The job: turn a steering shaft on an underwater vehicle by the pull of a link. Four a year are needed.

Interfaces, from the shaft's axis:
- shaft 20 mm in diameter, with a 6 mm cross hole at right angles to the arm, for a spring pin 35 mm long;
- the link pivots at 60 mm radius on a shoulder screw, whose M8 thread is 13 mm long and must be fully held;
- the link runs 1 mm off the arm's face.

Normal torque is up to 6 N m. A knock on the blade brings 12 N m, with 200 N in the link. There must be no backlash between shaft and arm, as the blade would flutter. The part is wet with seawater throughout its life and can't be greased.

Two things set the thickness: the 13 mm thread must be held, and the 6 mm cross hole needs metal on both sides. A 16 mm plate holds the whole thread and leaves 5 mm each side of the pin.

It is 316 stainless, laser cut to outline, with bore, pin hole and thread finished in a jig. The hub is 40 mm across and the arm runs by tangents to a round end of 12 mm radius, 60 mm out.

The bore is 20.05 mm, close enough to centre the arm, while the spring pin takes up the play in turning. The cross hole goes right through the hub, so the pin can be driven out again. The 35 mm pin sits 2.5 mm below the surface at each end.

At 12 N m the pin sees 600 N at each side of the shaft. The arm itself has ample strength: 200 N at 40 mm from the hub's edge is only 8 N m.

The part in CadQuery (millimetres):

```python
"""Tiller."""

import math
import cadquery as cq

STOCK_D = 20
PIN_D = 6
ARM = 60
ARM_END_R = 12
TILLER_T = 16
TILLER_HUB = 40


def arm_outline(hub):
    """A hub and a round end one arm's length along -y, joined by their tangents."""
    lean = (hub / 2 - ARM_END_R) / ARM
    across = math.sqrt(1 - lean ** 2)
    return (
        cq.Workplane("XY")
        .moveTo(-hub / 2 * across, -hub / 2 * lean)
        .threePointArc((0, hub / 2), (hub / 2 * across, -hub / 2 * lean))
        .lineTo(ARM_END_R * across, -ARM - ARM_END_R * lean)
        .threePointArc((0, -ARM - ARM_END_R), (-ARM_END_R * across, -ARM - ARM_END_R * lean))
        .close()
    )


def make_tiller():
    pin = (
        cq.Workplane("YZ", origin=(0, 0, TILLER_T / 2))
        .circle(PIN_D / 2)
        .extrude(TILLER_HUB, both=True)
    )
    return (
        arm_outline(TILLER_HUB)
        .extrude(TILLER_T)
        .faces(">Z")
        .workplane(origin=(0, 0, 0))
        .hole(STOCK_D + 0.05)
        .pushPoints([(0, -ARM)])
        .hole(8)
        .cut(pin)
    )


result = make_tiller()
```
